Design the upright body of a small air valve on a vacuum pump. It holds a check valve that lets air down into the pump and nothing back up.

Heights are above the axis of the connector it stands on. The connector offers an M12 × 1 thread and a flat seat at 21 mm, with a 1 mm copper washer on it. The thread opens into the connector's own 16.2 mm bore, which holds a 16 mm bolt, so the stem must end above 8.1 mm. From above comes a fitting with an M20 × 1.5 thread. Its lower end, at 71 mm, is the check valve's seat. Its shoulder, at 83 mm, seals on a 1 mm washer of 26 mm diameter.

A plastic plug, 15.8 mm in diameter and 14 mm long with two flats 9 mm apart, closes upward against that seat and must drop exactly 3 mm. Its spring, 9 mm in diameter, is 17 mm long when the valve is shut. Air must find at least the area of a 6 mm hole all the way.

The load is finger force and 1 bar. Towards the pump, 22 mm of radius is free, and 40 mm up to a height of 41 mm. 500 a year, in moist air.

Every feature but the two spanner flats lies on one axis, so this is a lathe part in free-cutting steel. Socket and valve bores are cut in one chucking, which keeps the plug square to its seat.

From the top at 82 mm, an M20 × 1.5 socket takes the fitting. Below it a 16 mm bore guides the plug with 0.1 mm all round. The bore ends in a step at 54 mm, where the plug lands after its 3 mm drop.

Air passes the plug's flats and must get round its foot while it rests on that step. A throat of 14 mm diameter leaves 37 mm² open beside the flats, more than the 28 mm² of a 6 mm hole. If the spring's 11 mm bore began right at the step, only about 9 mm² would remain.

The spring stands at 40 mm, and a 6 mm hole leads on through the M12 × 1 stem. Outside, the body is 38 mm in diameter, which leaves 3 mm towards the pump. It narrows to 28 mm above the washer.

A body round all over would give a spanner no hold: it couldn't be tightened on its copper washer by itself, nor held while the fitting is undone. So it has two milled flats, 32 mm apart, from 41 mm down and out through the body's lower edge, so that a spanner about 13 mm thick can overhang the 28 mm neck; they leave over 10 mm of wall round the spring's bore. The spanner's head is too wide for the 22 mm that is free higher up, but has room below 41 mm.

The model, in OpenSCAD:

```openscad
// Ballast housing.

$fn = 96;

FINE = 1.5;
WASHER_T = 1;
BANJO_FLAT = 21;
HOUSING_D = 38;
HOUSING_NECK_D = 28;
HOUSING_LOW = 29;
HOUSING_TOP = 82;
HOUSING_FLATS = 32;  // for a spanner, which can overhang the neck
HOUSING_FLATS_TOP = 41;  // above this the pump leaves a spanner no room
AIR_D = 6;
CHECK_SEAT = 71;
CHECK_L = 14;
CHECK_LIFT = 3;
CHECK_FLOOR = 40;
CHECK_BORE = 16;
SPRING_BORE = 11;
THROAT_D = 14;  // leads the air from the plug's flats round its foot
THROAT_L = 5;
// Threads are [diameter, pitch, start, shoulder]
HOUSING_THREAD = [12, 1, 10, BANJO_FLAT + WASHER_T];
SOCKET_THREAD = [20, FINE, HOUSING_TOP, CHECK_SEAT - 3];

function xy(p) = [p.x, p.y];
function unit(v) = v / norm(v);

// The arc of radius r that rounds corner b between its neighbours a and c.
function rounded(a, b, c, r, steps = 24) =
    let (
        u = unit(a - b),
        v = unit(c - b),
        half = acos(u * v) / 2,
        centre = b + unit(u + v) * r / sin(half),
        p = b + u * r / tan(half) - centre,
        q = b + v * r / tan(half) - centre,
        start = atan2(p.y, p.x),
        turn = atan2(cross(p, q), p * q)
    )
    [for (i = [0 : steps])
        let (angle = start + turn * i / steps)
        centre + r * [cos(angle), sin(angle)]];

// A polygon; a third number rounds its corner.
module outline(corners) {
    n = len(corners);
    polygon([for (i = [0 : n - 1])
        let (c = corners[i])
        each len(c) == 3
            ? rounded(xy(corners[(i + n - 1) % n]), xy(c), xy(corners[(i + 1) % n]), c[2])
            : [c]]);
}

// A profile of [radius, height] revolved about the z axis.
module turned(profile) {
    rotate_extrude() outline(profile);
}

// Where a thread's relief begins, two pitches short of the shoulder.
function thread_end(pitch, start, shoulder) = shoulder + 2 * pitch * sign(start - shoulder);

// The profile from a thread's chamfered tip to its relief.
function male_thread(thread) =
    let (
        r = thread[0] / 2,
        pitch = thread[1],
        tip = thread[2],
        shoulder = thread[3],
        depth = 0.7 * pitch,
        end = thread_end(pitch, tip, shoulder)
    )
    [
        [r - depth, tip],
        [r, tip + depth * sign(shoulder - tip)],
        [r, end],
        [r - depth, end],
        [r - depth, shoulder]
    ];

// The profile from a thread's mouth to its relief.
function female_thread(thread) =
    let (
        r = thread[0] / 2,
        mouth = thread[2],
        shoulder = thread[3],
        end = thread_end(thread[1], mouth, shoulder)
    )
    [[r, mouth], [r, end], [r + 0.25, end], [r + 0.25, shoulder]];

module housing() {
    r = HOUSING_D / 2;
    tip = HOUSING_THREAD[2];
    shoulder = HOUSING_THREAD[3];
    stop = CHECK_SEAT - CHECK_L - CHECK_LIFT;

    outside = [
        [AIR_D / 2, tip],
        each male_thread(HOUSING_THREAD),
        [HOUSING_NECK_D / 2, shoulder],
        [HOUSING_NECK_D / 2, HOUSING_LOW - 2],
        [r, HOUSING_LOW, 1],
        [r, HOUSING_TOP, 1.5]
    ];
    guide = [
        each female_thread(SOCKET_THREAD),
        [CHECK_BORE / 2, SOCKET_THREAD[3]],
        [CHECK_BORE / 2, stop]
    ];
    throat = [
        [THROAT_D / 2, stop],
        [THROAT_D / 2, stop - THROAT_L],
        [SPRING_BORE / 2, stop - THROAT_L],
        [SPRING_BORE / 2, CHECK_FLOOR],
        [AIR_D / 2, CHECK_FLOOR]
    ];
    difference() {
        turned(concat(outside, guide, throat));
        // Spanner flats, out through the body's lower edge
        for (side = [0, 180])
            rotate(side)
                translate([HOUSING_FLATS / 2, -r, shoulder])
                    cube([r, 2 * r, HOUSING_FLATS_TOP - shoulder]);
    }
}

housing();
```
